This is the adjustable axle of a roller that presses on a rack's back with up to 769 N; a fitter sets it so that the roller touches, then locks it with one M5 screw. Upward from an aluminium floor come a 4.5 mm spacer and two bearings of 12 mm bore, 12 mm high in all, whose inner rings measure 15.8 mm outside, and a lid lies 24.5 mm above the floor. The floor offers a 9 mm seat 3 mm deep with an M5 thread in its middle, and the roller's axis must shift by up to 1 mm either way; 600 a year, in a greased gear room.

A 1 mm offset between the floor pivot and the bearing journal gives the shift. The pivot is 8.94 mm in diameter and 3 mm long, the journal 12 mm. The journal is turned, and the off-centre pivot, screw hole and hexagon are then milled. Free-cutting 303 stainless needs no coating, which would alter the journal's fit.

The journal is 16.2 mm long, 0.3 mm less than spacer and bearings together, and the pivot also ends 0.3 mm short of its seat's floor. The screw therefore squeezes the inner rings and the spacer, and that clamps the setting.

The head's first 2.5 mm is a 15.8 mm disc, which presses on the inner ring alone. Above it a 14 mm hexagon takes a ring spanner, so the fitter can hold the setting while tightening. The screw's head is sunk inside the hexagon. At 7.5 mm high, the head stays 0.5 mm under the lid.

The model, in FreeCAD:

```python
"""Eccentric. z = 0 is the underside of the head. A ring spanner turns and holds it while its screw is tightened."""

import math

import FreeCAD as App
import Part
from FreeCAD import Vector

BREAK = 0.3  # chamfer of small holes and edges
FLOOR_Z = 53
MESH_Z = 63.5
BEARING_BORE = 12
BEARING_W = 6
RACE_D = 15.8
BEARING_TOP = MESH_Z + BEARING_W
THROW, PIVOT_D, PIVOT_L, PIVOT_PLAY = 1, 9, 3, 0.06
ECCENTRIC_HEAD, ECCENTRIC_WEB, ECCENTRIC_FLATS = 7.5, 2.5, 14
CLAMP_GAP = 0.3  # journal and pivot end short, so that the screw squeezes inner rings and spacer
ECCENTRIC_L = BEARING_TOP - FLOOR_Z - CLAMP_GAP
CLEAR = {3: 3.4, 4: 4.5, 5: 5.5, 6: 6.6}
WELL = {3: 6.5, 4: 8, 5: 9.5}


def eccentric_hexagon():
    radius = ECCENTRIC_FLATS / 2 / math.cos(math.radians(30))
    angles = [math.radians(30 + 60 * i) for i in range(6)]
    points = [Vector(radius * math.cos(a), radius * math.sin(a), 0) for a in angles]
    return Part.Face(Part.makePolygon(points + points[:1]))


def chamfer_bottom(shape, z):
    return shape.makeChamfer(BREAK, [e for e in shape.Edges if abs(e.CenterOfMass.z - z) < 0.01])


bottom = -ECCENTRIC_L - PIVOT_L

journal = Part.makeCylinder(BEARING_BORE / 2, ECCENTRIC_L, Vector(0, 0, -ECCENTRIC_L))
journal = chamfer_bottom(journal, -ECCENTRIC_L)

pivot = Part.makeCylinder((PIVOT_D - PIVOT_PLAY) / 2, PIVOT_L, Vector(0, -THROW, bottom))
pivot = chamfer_bottom(pivot, bottom)

# round head, with the spanner flats cut down to the web
flats_h = ECCENTRIC_HEAD - ECCENTRIC_WEB
hexagon = eccentric_hexagon().extrude(Vector(0, 0, flats_h))
hexagon.translate(Vector(0, 0, ECCENTRIC_WEB))
around = Part.makeCylinder(RACE_D, flats_h, Vector(0, 0, ECCENTRIC_WEB)).cut(hexagon)
head = Part.makeCylinder(RACE_D / 2, ECCENTRIC_HEAD).cut(around)

eccentric = head.fuse(journal).fuse(pivot)

# screw hole and the well for its head
hole = Part.makeCylinder(CLEAR[5] / 2, ECCENTRIC_HEAD - bottom + 2, Vector(0, -THROW, bottom - 1))
well = Part.makeCylinder(WELL[5] / 2, flats_h + 1, Vector(0, -THROW, ECCENTRIC_WEB))
eccentric = eccentric.cut(hole).cut(well)

result = eccentric
Part.show(result)
```
